A robotic mower's drive wheel needs a centre that joins its rubber tyre to the gearbox shaft, 4,000 times a year. Measured along the axle from the tyre's middle, outward positive, the shaft is a 14 mm hexagon from −23.5 to +5 mm with an M6 thread in its end, and the gearbox's screw heads reach out to −30 mm. The tyre is 280 mm across and 54 mm wide, with a bore of 250 mm before fitting and twelve hollows in it, 16 mm long and 1.4 mm deep. Its lip lies on the centre's outer face, at +21 mm, and leaves 225 mm open. A soft cap, 46 mm across, covers the screw and plugs a 28 mm well to a depth of 7 mm. The wheel passes on up to 15 N m and carries up to 130 N, in wet grass and mud.

At 4,000 a year, one moulding in glass-filled nylon replaces a hub, a disc and a band. The band is 256 mm across, so the tyre stretches by about 2 per cent and grips it. Twelve lugs key it as well: 15 N m at 128 mm radius is 117 N, or 10 N a lug.

The hexagon socket is 28 mm long. If it bore along its whole length, each face would take about 930 N, or 8 N/mm² on average on the half that presses. With 0.55° of draft, as on the ribs, it wouldn't: that would leave 0.05 mm a side at the outer end and 0.32 mm at the inner, so only about the outer 10 mm would bear, at some 23 N/mm² on average and 90 at the corners. Moist glass-filled nylon bears little more than that, about 100 N/mm², and each change of direction would wear the socket looser. So the socket has only 0.1° of draft, which leaves 0.05 mm a side at the outer end and 0.1 mm at the inner; most of the length then bears, with about 40 N/mm² at the corners. So little draft needs a core polished lengthwise, and an ejector sleeve round it to push the hub off. A 4 mm web between the shaft's end and a washer lets one M6 screw hold the wheel.

The disc is 4 mm thick, with twelve ribs behind it and twelve pairs of ridges in front. The mould parts round the middle of the tyre's seat, where the tyre hides the line. The sprue enters at the screw's hole, which is drilled out.

The model, in FreeCAD:

```python
"""Rim."""

import math
import FreeCAD as App
import Part
from FreeCAD import Vector

BORE_DRAFT = 0.55
RIM_R, RIM_WALL, RIM_FACE, RIM_BACK = 128, 4, 21, -26
SPOKES, SPOKE_FROM, SPOKE_TO, SPOKE_W, SPOKE_H = 12, 29, 109, 12, 4.5
RIM_LUG_R = 2
RIM_LUG_L = 16
HUB_HEX, HUB_FROM, HUB_TO, HUB_SEAT, HUB_WELL = 14, -23, 5, 9, 14
HUB_PLAY, HUB_DRAFT = 0.1, 0.1  # a side at the socket's inner end; so little draft, on a polished core, that most of its length bears

ORIGIN, X_AXIS, Z_AXIS = Vector(0, 0, 0), Vector(1, 0, 0), Vector(0, 0, 1)


def outline(corners, inset=0, z=0):
    """A wire at z through anticlockwise corners (x, y, radius), drawn in all round by inset."""
    points, ends = [Vector(c[0], c[1], z) for c in corners], []
    for k, corner in enumerate(corners):
        come = (points[k] - points[k - 1]).normalize()
        go = (points[(k + 1) % len(points)] - points[k]).normalize()
        turn = math.atan2(come.cross(go).z, come.dot(go))
        left = Vector(-come.y - go.y, come.x + go.x, 0).normalize()
        tip = points[k] + left * (inset / math.cos(turn / 2))
        radius = max(corner[2] - math.copysign(1, turn) * inset, 0.5) if len(corner) > 2 and corner[2] else 0
        reach = radius * abs(math.tan(turn / 2))
        middle = tip + left * math.copysign(radius / math.cos(turn / 2) - radius, turn)
        ends.append((tip - come * reach, middle, tip + go * reach, radius))
    edges = []
    for k, (start, middle, end, radius) in enumerate(ends):
        edges.append(Part.LineSegment(ends[k - 1][2], start).toShape())
        if radius:
            edges.append(Part.Arc(start, middle, end).toShape())
    return Part.Wire(edges)


def drafted(corners, z0, z1, draft):
    """A solid on an outline at z0 that narrows by the draft on its way up or down to z1."""
    inset = abs(z1 - z0) * math.tan(math.radians(draft))
    return Part.makeLoft([outline(corners, 0, z0), outline(corners, inset, z1)], True, True)


def turned(profile):
    """A solid of revolution about z from its corners (r, z, radius)."""
    face = Part.Face(outline(profile).rotated(ORIGIN, X_AXIS, 90))
    return face.revolve(ORIGIN, Z_AXIS, 360)


def rib(start, end, thick, root, tip):
    """A drafted rib between two places, so thick at its root."""
    start, end = Vector(*start), Vector(*end)
    side = (end - start).normalize().cross(Vector(0, 0, thick / 2))
    return drafted([(p.x, p.y) for p in (start + side, end + side, end - side, start - side)], root, tip, BORE_DRAFT)


def oblong(width, length, radius, at=(0, 0)):
    return [(at[0] + sx * width / 2, at[1] + sy * length / 2, radius) for sx, sy in ((1, -1), (1, 1), (-1, 1), (-1, -1))]


def rim_lugs(radius):
    spindle = turned([(0, -RIM_LUG_L / 2), (RIM_LUG_R - 1, -RIM_LUG_L / 2), (RIM_LUG_R, 0), (RIM_LUG_R - 1, RIM_LUG_L / 2), (0, RIM_LUG_L / 2)])
    spindle.translate(Vector(radius - 0.6, 0, 0))
    return [spindle.rotated(ORIGIN, Z_AXIS, 360 / SPOKES * (k + 0.5)) for k in range(SPOKES)]


def make_rim():
    under, inner = RIM_FACE - RIM_WALL, RIM_R - RIM_WALL
    length = SPOKE_TO - SPOKE_FROM
    # a pair of ridges joined at their ends
    spoke = drafted(oblong(length, SPOKE_W, 3.5, (SPOKE_FROM + length / 2, 0)), RIM_FACE, RIM_FACE + SPOKE_H, 8)
    spoke = spoke.cut(drafted(oblong(length - 5, SPOKE_W - 5.5, 1.6, (SPOKE_FROM + length / 2, 0)), RIM_FACE + SPOKE_H, RIM_FACE, 8))

    rim = turned([(3.3, HUB_TO), (3.3, HUB_SEAT), (HUB_WELL - 0.11, HUB_SEAT), (HUB_WELL, RIM_FACE - 0.5), (HUB_WELL + 0.5, RIM_FACE), (RIM_R - 0.2, RIM_FACE),
                  (RIM_R, 0), (RIM_R - 0.25, RIM_BACK), (inner, RIM_BACK),
                  (inner - 0.7, under, 1.2), (HUB_WELL + 3.2, under, 1.2), (HUB_WELL + 3, HUB_SEAT - 3.3), (11.5, HUB_SEAT - 3.3, 1.2), (11.2, HUB_FROM),
                  (3.3, HUB_FROM)][::-1])
    parts = rim_lugs(RIM_R)
    for k in range(SPOKES):
        web = rib((10.5, 0) if k % 2 else (HUB_WELL + 2, 0), (inner + 1, 0), 2.4, under + 1,
                  -14 if k % 2 else HUB_SEAT - 2)
        parts += [part.rotated(ORIGIN, Z_AXIS, 360 / SPOKES * k) for part in (spoke, web)]
    rim = rim.multiFuse(parts)
    rim = rim.cut(Part.makeCylinder(HUB_WELL - 0.2, RIM_FACE - HUB_SEAT, Vector(0, 0, HUB_SEAT)))

    corner = (HUB_HEX / 2 + HUB_PLAY) / math.cos(math.radians(30))
    angles = [math.radians(30 + 60 * k) for k in range(6)]
    socket = drafted([(corner * math.cos(a), corner * math.sin(a)) for a in angles], HUB_FROM, HUB_TO, HUB_DRAFT)
    return rim.cut(socket).removeSplitter()


result = make_rim()
Part.show(result)
```
